In a rotary water union, this still ring is pressed against a turning silicon carbide seat, and must follow as it wears. Distances count back from the running face.

1. Seat: 17 mm outside, 13 mm bore; 1,500 rpm.
2. Water passes through the middle round an 8 mm tube, at 6 bar.
3. Body: guide bore 17.1 mm from 6.5 onward, with an O-ring 17 x 1.5 at 9 in a 19.5 mm groove; the chamber before it is 41 mm wide.
4. Spring: 16.4 mm outside, 13.2 mm inside, 16 mm free, 6 N/mm, resting on a step at 25. It should press with 20 to 40 N.
5. A 4 mm pin, parallel to the axis at 16 radius, reaches from the body to 3.5 in front of the running face and must stop the ring turning.
6. 200 a year.

Carbon runs well on silicon carbide in water. I turn the ring from seal carbon bought resin-impregnated, so that it is tight, and lap its face.

The nose matches the seat, 13 to 17 mm across and 2 mm long. Behind it a 3 mm flange, 37 mm wide, reaches out to the pin and clears the chamber by 2 mm all round. Its open slot is 4.4 mm wide, so the ring slides freely along the 4 mm pin.

The stem is 17.0 mm, which squeezes the 1.5 mm O-ring by a sixth: enough to seal, and light enough to slide. At 14 mm overall the spring is compressed to 11 mm and presses with 30 N. After 1.5 mm of wear it still gives 21 N, and the stem's end, then at 12.5, is still well past the O-ring.

CAD program (FreeCAD, mm):

```python
"""Carbon seal."""

import math

import FreeCAD as App
import Part
from FreeCAD import Vector

GUIDE_BORE = 17.1
FACE_D = 17
FACE_BORE = 13
CARBON_D, CARBON_L = 37, 14  # stem and fork engage while the spring is still free
PIN_D = 4
PIN_R = 16


def corners(profile):
    """The profile's points, with its chamfers cut."""
    points = []
    for k, (d, z, *cut) in enumerate(profile):
        if not cut:
            points.append((d, z))
            continue
        for d1, z1, *_ in (profile[k - 1], profile[(k + 1) % len(profile)]):
            share = cut[0] / math.dist((d / 2, z), (d1 / 2, z1))
            points.append((d + (d1 - d) * share, z + (z1 - z) * share))
    return points


def section(profile):
    points = [Vector(d / 2, 0, z) for d, z in corners(profile)]
    return Part.Face(Part.makePolygon(points + points[:1]))


CARBON_SEAL = [(FACE_BORE, 0), (FACE_D, 0), (FACE_D, 2), (CARBON_D, 2), (CARBON_D, 5), (GUIDE_BORE - 0.1, 5),
               (GUIDE_BORE - 0.1, CARBON_L, 0.4), (FACE_BORE, CARBON_L)]
FORK_W = PIN_D + 0.4

seal = section(CARBON_SEAL).revolve(Vector(0, 0, 0), Vector(0, 0, 1), 360)

# fork slot, round at its inner end and open at the rim
r = FORK_W / 2
x_out = -PIN_R - FORK_W
arc = Part.Arc(Vector(-PIN_R, -r, 0), Vector(-PIN_R + r, 0, 0), Vector(-PIN_R, r, 0)).toShape()
sides = Part.makePolygon([Vector(-PIN_R, r, 0), Vector(x_out, r, 0), Vector(x_out, -r, 0), Vector(-PIN_R, -r, 0)])
slot = Part.Face(Part.Wire([arc] + sides.Edges)).extrude(Vector(0, 0, CARBON_L))

result = seal.cut(slot)
Part.show(result)
```
